An enclosed test station needs a horizontal member that ties its front and rear posts together at the sides. The posts are 40 mm square with 8 mm T-slots and stand 820 mm apart. At 410 mm from either end, a horizontal member may meet it from the inside and an upright from above or below; both are also 40 mm square. Each is held by an M8 screw in its end, whose head lies inside our part and is tightened with a 5 mm key from the far side. Sheets 5 mm thick have to find a groove along it. The hood puts 100 N on its middle. We need 100 a year, for a dry hall, and one version should serve every position.

The part needs grooves for sheets and screw heads on several faces, so I saw it from the same 40 mm slotted 6063 profile as the posts; no groove then has to be milled. It is 820 mm long. Its core is tapped M8, 20 mm deep at both ends, so that screws whose heads lie in the posts' slots hold it without brackets.

Two 7 mm holes cross at mid-length, one upright and one level. Each lets the 5 mm key pass to a screw head in the opposite slot. Drilling both in every rail makes one version fit all five places, at the price of an unused hole in some.

With I of about 100,000 mm⁴, 100 N bends it by 100 x 820³/(48 x 69,000 x 100,000) = 0.17 mm, so a larger profile would gain nothing.

CAD program (build123d, mm):

```python
"""Side rail."""

import math
from functools import cache
from build123d import *

DEPTH = 900
P, SLOT, LIP, SLOT_DEPTH, SLOT_ROOM, CORE, KEY_HOLE = 40, 8.2, 4.5, 12.2, 20, 6.8, 7
SIDE_SPAN = DEPTH - 2 * P


def grid(a, b, at=(0, 0)):
    return [(at[0] + i * a / 2, at[1] + j * b / 2) for i in (-1, 1) for j in (-1, 1)]


WAYS = {"+x": (1, 0, 0), "-x": (-1, 0, 0), "+y": (0, 1, 0), "-y": (0, -1, 0), "+z": (0, 0, 1), "-z": (0, 0, -1)}


def facing(origin, z, x):
    return Location(Plane(origin, x_dir=WAYS[x], z_dir=WAYS[z]))


def on(way, level, points, along=None):
    """Places on the face that looks this way at this level; points give the other two coordinates."""
    k = "xyz".index(way[1])
    return [facing((*p[:k], level, *p[k:]), way, along or ("+y" if k == 0 else "+x")) for p in points]


COLUMN_CORES = grid(P, P)
THREAD_PITCH = {3: 0.5, 4: 0.7, 5: 0.8, 6: 1, 8: 1.25}
TAP_DRILL = {3: 2.5, 4: 3.3, 5: 4.2, 6: 5, 8: 6.8}
CUT = Mode.SUBTRACT
DOWN = (Align.CENTER, Align.CENTER, Align.MAX)


def bore(places, d, depth):
    with Locations(*places):
        Cylinder(d / 2, depth, align=DOWN, mode=CUT)


def tapped(places, m, depth, blind=True):
    bore(places, m, depth)
    if blind:
        bore(places, TAP_DRILL[m], depth + math.ceil(3 * THREAD_PITCH[m]))


@cache
def profile_section(cells=1):
    """Slot 8 profile of 40 or 80 square."""
    half = cells * P / 2
    flank = [(SLOT / 2, 0), (SLOT / 2, -LIP), (SLOT_ROOM / 2, -LIP), (SLOT_ROOM / 2, 4 - SLOT_DEPTH), (SLOT_ROOM / 2 - 4, -SLOT_DEPTH)]
    with BuildSketch(mode=Mode.PRIVATE) as section:
        RectangleRounded(2 * half, 2 * half, 3)
        with PolarLocations(0, 4), Locations((0, half)), GridLocations(P, 0, cells, 1):
            Polygon(*[(-u, v) for u, v in flank], *reversed(flank), align=None, mode=CUT)
        with GridLocations(P, P, cells, cells):
            Circle(CORE / 2, mode=CUT)
        with GridLocations(2 * half - 10, 2 * half - 10, 2, 2):
            Rectangle(6, 6, mode=CUT)
        if cells > 1:
            with PolarLocations(0, 2, angular_range=180):
                Rectangle(2 * half - 8, 15, mode=CUT)
            Rectangle(28, 28, mode=CUT)
    return section.sketch


def profile(axis, length, tap=True, cells=1):
    """A length of profile about the origin, its cores tapped M8 at both ends."""
    plane = {"x": Plane.YZ, "y": Plane.XZ, "z": Plane.XY}[axis]
    extrude(plane * profile_section(cells), amount=length / 2, both=True)
    if tap:
        cores = COLUMN_CORES if cells > 1 else [(0, 0)]
        tapped(on("+" + axis, length / 2, cores) + on("-" + axis, -length / 2, cores), 8, 20, blind=False)


def key_holes(way, points):
    """Holes through a profile by which the key reaches a screw head in its far slot."""
    bore(on(way, P / 2, points), KEY_HOLE, P)


with BuildPart() as part:
    profile("y", SIDE_SPAN)
    key_holes("+z", [(0, 0)])
    key_holes("+x", [(0, 0)])

result = part.part
```
